- Middle gear of a steering train: a wheel and the next pinion in one, free on a fixed 4 mm steel pin.
- Datum: the rear case boss on that pin; the front boss is 27 mm ahead.
- Input: acetal pinion, 12 teeth, module 0.8, shifted out by 0.35 modules, 25.6 mm away, from 4.5 to 15.2 mm. Reduction 4.33 : 1.
- Behind that pinion, on the same axis, turns a 37.2 mm wheel, up to 6.2 mm.
- Output: acetal wheel, 56 teeth, module 1, shifted in by 0.35 modules, 34 mm away, from 16.8 to 25.8 mm. It sometimes slides 1.25 mm rearward. Reduction 4.67 : 1.
- All teeth 20°.
- 222 rpm, up to 0.25 N m, greased; the air is often damp.
- 50,000 needed a year.

Acetal runs on both sides, so nylon is the better partner here. PA6 swells in damp air, though, and would tighten the input mesh. The wheel's teeth are therefore 0.05 mm smaller all round.

The ratios give 52 teeth on the wheel, 42.7 mm across and 7 mm wide, and 12 on the pinion, 14.6 mm across. The wheel starts 1 mm in front of the neighbouring wheel, and a slim hub reaches back past it to the rear boss. The pinion is long enough to stay in mesh when the output wheel slides.

The whole is 26.5 mm long, which leaves 0.5 mm of float between the bosses. A 2.4 mm web in the middle of the rim keeps the moulding thin and even. Core pins from both ends meet halfway along the 4.2 mm bore. Each set of teeth tapers 0.6°, opposite to its partner, so the flanks touch across the full face.

The part in CadQuery (millimetres):

```python
"""Second cluster. Its axis is Z, with +Z forward; the face of the rear boss lies at Z = 2.25."""

from math import acos, cos, degrees, pi, radians, sin, tan
import cadquery as cq


def polar(r, angle):
    return r * cos(radians(angle)), r * sin(radians(angle))


MESH_2 = (0.8, 12, 52, 1.1)
MESH_3 = (1, 12, 56, 1.1)
PRESSURE_ANGLE, SHIFT, BACKLASH = 20, 0.35, 0.2  # shift and backlash in modules; pinions are shifted outward, wheels inward
PINION_ADDENDUM, TIP_CLEARANCE = 0.95, 0.3
TOOTH_DRAFT = 0.6  # a wheel and its pinion taper opposite ways, so that their flanks lie parallel
SWELL_ROOM = 0.05  # off the teeth of the nylon wheel all round, as it grows in damp air
WEB = 2.4
RIM = 2.2
HUB_D = 8
FIRST_WHEEL_Z = (2.5, 8.5)
SECOND_WHEEL_Z, SECOND_PINION_TOP = (9.5, 16.5), 29
CLUTCH_WHEEL_Z = (19, 28)
PIN_D = 4
HUB_END = FIRST_WHEEL_Z[0]
BORE_PLAY = 0.2
DRAFT = 1.5
FINE_DRAFT = 0.6
INSIDE_R = 0.8


def slope(angle):
    return tan(radians(angle))


def turned(*profile):
    """A body of revolution about Z from (radius, z) corners."""
    return cq.Workplane("XZ").polyline(profile).close().revolve(360, (0, 0, 0), (0, 1, 0))


def post(d, z0, z1, angle=FINE_DRAFT):
    """A round boss or hole, d across at z0, narrowing toward z1."""
    return turned((0, z0), (d / 2, z0), (d / 2 - abs(z1 - z0) * slope(angle), z1), (0, z1))


def running_bore(d, z0, z1):
    """The bore of a gear on a pin of d: two core pins meet at its middle, and have draft."""
    r, middle = (d + BORE_PLAY) / 2, (z0 + z1) / 2
    mouth = r + (z1 - z0) / 2 * slope(FINE_DRAFT)
    return turned((0, z0), (mouth + 0.3, z0), (mouth, z0 + 0.3), (r, middle), (mouth, z1 - 0.3), (mouth + 0.3, z1), (0, z1))


def gear_sizes(mesh, pinion):
    """Module, teeth, shift and root radius."""
    module, teeth, shift = mesh[0], mesh[1 if pinion else 2], SHIFT if pinion else -SHIFT
    dedendum = (mesh[3] if pinion else PINION_ADDENDUM) + TIP_CLEARANCE
    return module, teeth, shift, module * (teeth / 2 + shift - dedendum)


def tooth_outline(mesh, pinion, z, thin=0.0):
    """Involute teeth with round roots at height z, one of them on +X; thin comes off all round."""
    module, teeth, shift, root = gear_sizes(mesh, pinion)
    pitch, angle = module * teeth / 2, radians(PRESSURE_ANGLE)
    base, tip = pitch * cos(angle), pitch + module * ((PINION_ADDENDUM if pinion else mesh[3]) + shift) - thin
    foot = max(base, root + 0.3 * module)

    def half_tooth(r):
        roll = acos(min(base / r, 1))
        return degrees((pi / 2 + 2 * shift * tan(angle)) / teeth + tan(angle) - angle - tan(roll) + roll - BACKLASH * module / 4 / pitch - thin / base)

    def point(r, a):
        return cq.Vector(*polar(r, a), z)

    radii = [foot + (tip - foot) * share for share in (0, 0.15, 0.4, 0.7, 1)]
    edges = []
    for k in range(teeth):
        at, step = 360 * k / teeth, 360 / teeth
        up = [point(r, at - half_tooth(r)) for r in radii]
        down = [point(r, at + half_tooth(r)) for r in radii[::-1]]
        edges += [
            cq.Edge.makeSpline(up, parameters=[0, 0.15, 0.4, 0.7, 1]),
            cq.Edge.makeThreePointArc(up[-1], point(tip, at), down[0]),
            cq.Edge.makeSpline(down, parameters=[0, 0.3, 0.6, 0.85, 1]),
            cq.Edge.makeThreePointArc(down[-1], point(root - thin, at + step / 2), point(foot, at + step - half_tooth(foot))),
        ]
    return cq.Wire.assembleEdges(edges)


def toothed(mesh, pinion, z0, z1, wheel_z=None, thin=0):
    """A solid gear from z0 to z1, with draft toward z1 and its true thickness at the middle of the mesh's wheel."""
    middle, taper = sum(wheel_z or (z0, z1)) / 2, slope(TOOTH_DRAFT if z1 > z0 else -TOOTH_DRAFT)
    outlines = [tooth_outline(mesh, pinion, z, thin + (z - middle) * taper) for z in (z0, z1)]
    return cq.Workplane(obj=cq.Solid.makeLoft(outlines, True))


def dish(r, mouth, floor):
    """A round pocket with draft and a radius at its floor."""
    return post(2 * r, mouth, floor, DRAFT).faces(">Z" if floor > mouth else "<Z").edges().fillet(INSIDE_R)


wheel = MESH_2
pinion = MESH_3
wheel_z = SECOND_WHEEL_Z
top = SECOND_PINION_TOP
next_wheel_z = CLUTCH_WHEEL_Z
thin = SWELL_ROOM

rim, middle = gear_sizes(wheel, False)[3] - RIM, sum(wheel_z) / 2
result = (
    toothed(wheel, False, wheel_z[1], wheel_z[0], thin=thin)
    .cut(dish(rim, wheel_z[0], middle - WEB / 2))
    .cut(dish(rim, wheel_z[1], middle + WEB / 2))
    .union(post(HUB_D + 0.3, middle, HUB_END))
    .union(toothed(pinion, True, middle + WEB / 2, top, next_wheel_z))
    .cut(running_bore(PIN_D, HUB_END, top))
)
```
